Design the water-cooled rod that couples 6 kW at 2.45 GHz into the plasma cavity. Datum: the waveguide's axis, z up along the rod.

- Tip: at z -141, in the cavity's air, above the quartz jar. No water may leak there.
- Centring: a PTFE ring, bore 16.1, from z -38 to -30.
- Holder: a brass M16x1 thread from z 82 to 96, with an 8 mm lock nut on top. The tip must be adjustable by 10 mm up and down.
- Water union: its foot is at z 128, with an M16x1 thread 14 deep. Beyond the thread an 11x1.5 O-ring lies in a recess 1.15 deep, to be squeezed by the rod's end.
- Water: 1 l/min at 4 bar, down a 6 mm tube that ends at z -127, and back up round it.

The yearly number is 12.

A leak at the tip would wet the jar, so the rod is one piece of copper, 283 mm long and 16 thick, with no joint below the union. An 11 mm hole is gun-drilled from the top and stops 8 mm short of the tip. It leaves 2.5 mm round the feed tube for the returning water. The wall is thinnest under the thread, 1.9 mm, where 4 bar gives 0.4 × 5.5 / 1.9 = 1.2 MPa.

At 2.45 GHz the current runs in the outermost 1.3 µm or so of silver. An 8 µm silver plating carries nearly all.

The tip is rounded to 7 mm, because a sharp edge would concentrate the field there. The thread starts 10 mm below the brass holder's, which allows the rod to be raised by that much. The last 3.5 mm are turned down to 14.8, so that the end passes the union's thread and squeezes the O-ring by 23%.

The part in FreeCAD (millimetres):

```python
"""Probe. z = 0 is its tip, 141 below the waveguide's axis; PROBE_Z and PROBE_UNION_Z are heights above the floor."""

import FreeCAD as App
import Part
from FreeCAD import Vector

PROBE_D, PROBE_BORE, PROBE_Z = 16, 11, 1442
PROBE_UNION_Z = 1711
PROBE_THREAD = 14
PROBE_L = PROBE_UNION_Z + PROBE_THREAD - PROBE_Z
PROBE_NECK = 3.5

neck_z = PROBE_L - PROBE_NECK
cone_z = neck_z - 0.6

piece = Part.makeCylinder(PROBE_D / 2, cone_z)
piece = piece.makeFillet(7, [e for e in piece.Edges if abs(e.CenterOfMass.z) < 0.001])

cone = Part.makeCone(PROBE_D / 2, 7.4, neck_z - cone_z, Vector(0, 0, cone_z))
neck = Part.makeCylinder(7.4, PROBE_NECK, Vector(0, 0, neck_z))
piece = piece.fuse([cone, neck]).removeSplitter()

piece = piece.cut(Part.makeCylinder(PROBE_BORE / 2, PROBE_L - 8, Vector(0, 0, 8)))

result = piece
Part.show(result)
```
